Chips leave a garden shredder through a duct on its right side, under a hinged deflector. This part surrounds the duct's end, holds a collecting sack, and carries the deflector's far side.

Datum: on the duct's end plane, at the hinge's height, level with the front face of the machine plate. Directions: out, back, down.
- Duct, outside: 5 to 72 mm back, 8 to 118 mm down.
- A 3 mm upright plate carries the deflector's near side. Its outer face is 3 mm ahead of the datum, and this part joins it there.
- Hinge bolt M4, 14 mm out. Clamp bolt M6, 33 mm out at the same height.
- The face that guides the deflector's far side lies 68 mm back.
- Sack: drawcord neck, 800 mm round when open.
- A 100 N push on the deflector, 121 mm from the hinge.
- 3,000 a year, outdoors.

Flange and bearing cheek come from one piece of 3 mm S235, laser cut and bent once. The cheek is folded out of the metal in the flange's own opening, which saves a part and a weld.

The flange measures 161 x 187 mm with 26 mm corners, 651 mm round, so the 800 mm neck passes over it. It stands 47 mm beyond the duct at the back and 39 mm beyond the upright plate at the front, to hold the drawcord. The opening is cut 80 x 138 mm, larger than the duct all round; the folded cheek then stands 4 mm inside the line of the duct's outer face, where the deflector needs it.

The bend has an inside radius of 3 mm, one thickness. The cheek has a 4.5 mm hole for the hinge and a 6.6 mm hole for the clamp, 19 mm apart. The push makes 12 N m, so the clamp must hold about 640 N by friction at that short radius. Whether it does is to be tested.

The part in OpenSCAD (millimetres):

```openscad
// Outlet flange. Holds a bag; the far cheek is folded out of its opening.
// The brief's datum is at (277, 0, 488); x runs out, y back and z up.

$fn = 96;
eps = 0.01;

// clearance holes
CLEAR_4 = 4.5;
CLEAR_6 = 6.6;

OUTLET_X = 277;
BAG_Y = [-42, 119];
BAG_Z = [347, 534];
BAG_R = 26;
OUTLET_Z = [364, 502];
CHEEK_Y = 68;
CHEEK_X = 317;
CHEEK_KNEE = 408;
CHEEK_R = 6;
OUTLET_T = 3;
HINGE = [291, 488];
CLAMP_R = 19;

FLANGE_FRONT = OUTLET_X + OUTLET_T;
bend_end = CHEEK_Y + 2 * OUTLET_T;
cheek_z = [OUTLET_Z[0] + OUTLET_T, OUTLET_Z[1] - OUTLET_T];

// A rectangle between two y and two z.
module patch(ys, zs) {
    translate([ys[0], zs[0]])
        square([ys[1] - ys[0], zs[1] - zs[0]]);
}

module flange() {
    translate([OUTLET_X, 0, 0])
        rotate([90, 0, 90])
            linear_extrude(OUTLET_T)
                difference() {
                    offset(r = BAG_R) offset(delta = -BAG_R)
                        patch(BAG_Y, BAG_Z);
                    patch([-OUTLET_T, bend_end + OUTLET_T], OUTLET_Z);
                }
}

function arc(c, r, from, to, n = 24) =
    [for (i = [0:n]) let (a = from + (to - from) * i / n)
        c + r * [cos(a), sin(a)]];

// The bend, inner radius OUTLET_T; its ends run eps into the flange and cheek
module bend() {
    centre = [FLANGE_FRONT + OUTLET_T, bend_end];
    translate([0, 0, cheek_z[0]])
        linear_extrude(cheek_z[1] - cheek_z[0])
            polygon(concat(
                [[FLANGE_FRONT, bend_end + OUTLET_T + eps]],
                arc(centre, OUTLET_T, 180, 270),
                [[FLANGE_FRONT + 6 + eps, CHEEK_Y + OUTLET_T],
                 [FLANGE_FRONT + 6 + eps, CHEEK_Y]],
                arc(centre, 2 * OUTLET_T, 270, 180),
                [[OUTLET_X, bend_end + OUTLET_T + eps]]
            ));
}

module cheek_profile() {
    // angle between the sloping edge and the upright one
    knee_turn = atan2(CHEEK_X - (FLANGE_FRONT + 8), CHEEK_KNEE - cheek_z[0]);
    hull() {
        polygon([
            [FLANGE_FRONT + 6, cheek_z[0]],
            [FLANGE_FRONT + 8, cheek_z[0]],
            [FLANGE_FRONT + 6, cheek_z[1]]
        ]);
        for (z = [CHEEK_KNEE + CHEEK_R * tan(knee_turn / 2), cheek_z[1] - CHEEK_R])
            translate([CHEEK_X - CHEEK_R, z])
                circle(r = CHEEK_R);
    }
}

module holes() {
    translate(HINGE)
        circle(d = CLEAR_4);
    translate(HINGE + [CLAMP_R, 0])
        circle(d = CLEAR_6);
}

module cheek() {
    translate([0, CHEEK_Y + OUTLET_T, 0])
        rotate([90, 0, 0])
            linear_extrude(OUTLET_T)
                difference() {
                    cheek_profile();
                    holes();
                }
}

union() {
    flange();
    bend();
    cheek();
}
```
